Hydraulic cylinders on a glass lifter's boom are hinged between pairs of steel ears. Design the hinge pin.

- Ears: 12 mm thick, inner faces 130 mm apart, bored 30 mm H7.
- Cylinder eye: 129 mm wide, bored 30 mm, and it swings on the pin.
- Worst load: 56 kN across the pin, from the lift cylinder at full pressure.
- The pin goes in and comes out from one side, in a yard, with ordinary tools. It must not creep out in use.
- It should draw the ears together, without pinching the eye.
- Rain, dust and irregular greasing.
- Two per machine, 300 a year.

With the load spread evenly over so wide an eye, bending governs. Supports 142 mm apart and 56 kN give 28 kN x 38.8 mm = 1.09 kNm, or about 410 MPa in a 30 mm pin. Mild steel would yield. I take 42CrMo4, good for about 650 MPa, induction hardened and ground so the eye doesn't wear it, then zinc plated. Plating charges the hard skin with hydrogen, which can crack it under load, so within four hours the pins are baked at about 200 °C for at least eight hours.

The shank is ground to 29.94 mm and is 154 mm long, exactly the width over the ears. A 42 mm head, 5 mm thick, stops it on one side. The other end has an M8 thread, 22 mm deep, for a screw and cap that draw the ears onto the shank's length; the eye keeps its 1 mm of play. Nothing in the pin's shape stops it from turning with the eye, which can work the screw loose and let the pin creep out. So the screw must go in with medium-strength thread locker on clean, dry threads, fresh each time; it still comes out with a hand key.

A small round groove under the head lets the grinding wheel run out, so the head seats flat. The leading end has a 1 mm chamfer to find the second ear.

The part in CadQuery (millimetres):

```python
"""Cylinder pin."""

from math import radians, tan
import cadquery as cq

RUN = 0.06
PITCH = {3: 0.5, 4: 0.7, 5: 0.8, 6: 1, 8: 1.25, 10: 1.5, 12: 1.75, 16: 2, 20: 2.5}
CAP = {20: (34, 6, 6), 25: (34, 6, 6), 30: (42, 7, 8), 40: (52, 8, 12)}  # by pin: cap across, thick, screw
PIN_HEAD_T, PIN_TAP, RELIEF = 5, 22, 0.75
OUTER = (130, 130)
BOOM_X = OUTER[0] / 2
EAR_T = 12


def tapped_end(m, z, depth):
    """A blind tapped hole in an end face at z; depth has the sign of its way."""
    core, way = round(m - PITCH[m] + 0.01, 1), depth / abs(depth)
    drilled = z + depth + way * 3 * PITCH[m]
    return (
        cq.Workplane("XZ")
        .polyline([
            (0, z),
            (m / 2, z),
            (m / 2, z + depth),
            (core / 2, z + depth),
            (core / 2, drilled),
            (0, drilled + way * core / 2 / tan(radians(70))),
        ])
        .close()
        .revolve(360, (0, 0), (0, 1))
    )


d = 30
length = 2 * (BOOM_X + EAR_T)

cap, _, screw = CAP[d]
r = (d - RUN) / 2

p = (
    cq.Workplane("XZ")
    .moveTo(0, -length)
    .lineTo(r, -length)
    .lineTo(r, -2 * RELIEF)
    # The run-out for the grinding wheel under a head that bears on z = 0.
    .threePointArc((r - RELIEF, -RELIEF), (r, 0))
    .lineTo(cap / 2, 0)
    .lineTo(cap / 2, PIN_HEAD_T)
    .lineTo(0, PIN_HEAD_T)
    .close()
    .revolve(360, (0, 0), (0, 1))
    .faces("<Z or >Z")
    .edges()
    .chamfer(1)
)

result = p.cut(tapped_end(screw, -length, PIN_TAP))
```
